Needed 600 times a year, this is the side wall of a shallow wooden drawer that slides in an opening 79 mm high and passes 35 N from the drawer's front to its box. It fits a recess 6 mm wide and 8 mm long in the front, stands on a 6 mm floor, and ends 238 mm further back at the chest's back panel. Measured from its lower front corner, 2 mm pegs cross it at 4 and 232 mm back, 12 and 59.8 mm up, the rear pair into a 6 mm back board; two more rise 8 mm into it from the floor at 36 and 196 mm. It may swell 1.1 percent across the grain, and must not jam.

A drawer side wants to be light, straight and quick to make, so it is a plain sawn cedar board with its grain along the 238 mm length. It then keeps its length all year, and only its height moves.

At 6 mm thick it fills the recess in the front, and a peg rising through the middle of its thickness has 2 mm of wood on each side. The height is 71.6 mm. With the floor, that leaves 1.4 mm under the board above, against about 0.85 mm of swelling.

The cross holes go right through, so the same piece serves left and right. All are 2.05 mm, drilled through the closed joint, and those from below run 1 mm past the peg's end. The front pegs stand two diameters from the end, enough not to split it out.

The part in CadQuery (millimetres):

```python
"""Middle drawer side."""

import cadquery as cq

DEPTH = 246
MID_H = 79  # opening
PLY = 4  # case back
PEG_L = 14
PEG_HOLE = 2.05
HOLE_EXTRA = 1
REAR = DEPTH - PLY
SWELL, SCATTER = 0.011, 0.35  # room above solid wood: a year's movement across the grain, and the scatter of making
BOX_DROP = 0.2  # the sawn sides and back stand lower than the front
FRONT, REBATE, WALL, BACK_IN = 12, 8, 6, 3  # the box behind each front; its bottom is as thick as its walls
PEG_EDGE, FLOOR_PEG_Y = 12, (40, 200)


def headroom(opening):
    return round(SWELL * opening + SCATTER, 1)


height = MID_H - headroom(MID_H)
rows = (WALL + PEG_EDGE, height - PEG_EDGE)
box_start = FRONT - REBATE
fore, aft = box_start + REBATE / 2, REAR - BACK_IN - WALL / 2

# The side stands on the bottom, so the floor pegs pass through the bottom first
floor_holes = (
    cq.Workplane("XY")
    .pushPoints([(0, y - box_start) for y in FLOOR_PEG_Y])
    .circle(PEG_HOLE / 2)
    .extrude(PEG_L + HOLE_EXTRA - WALL)
)

# Pegs through the side into the front and the back
end_holes = (
    cq.Workplane("YZ")
    .pushPoints([(y - box_start, z - WALL) for y in (fore, aft) for z in rows])
    .circle(PEG_HOLE / 2)
    .extrude(WALL, both=True)
)

result = (
    cq.Workplane("XY")
    .box(WALL, REAR - box_start, height - BOX_DROP - WALL, centered=(True, False, False))
    .cut(floor_holes)
    .cut(end_holes)
)
```
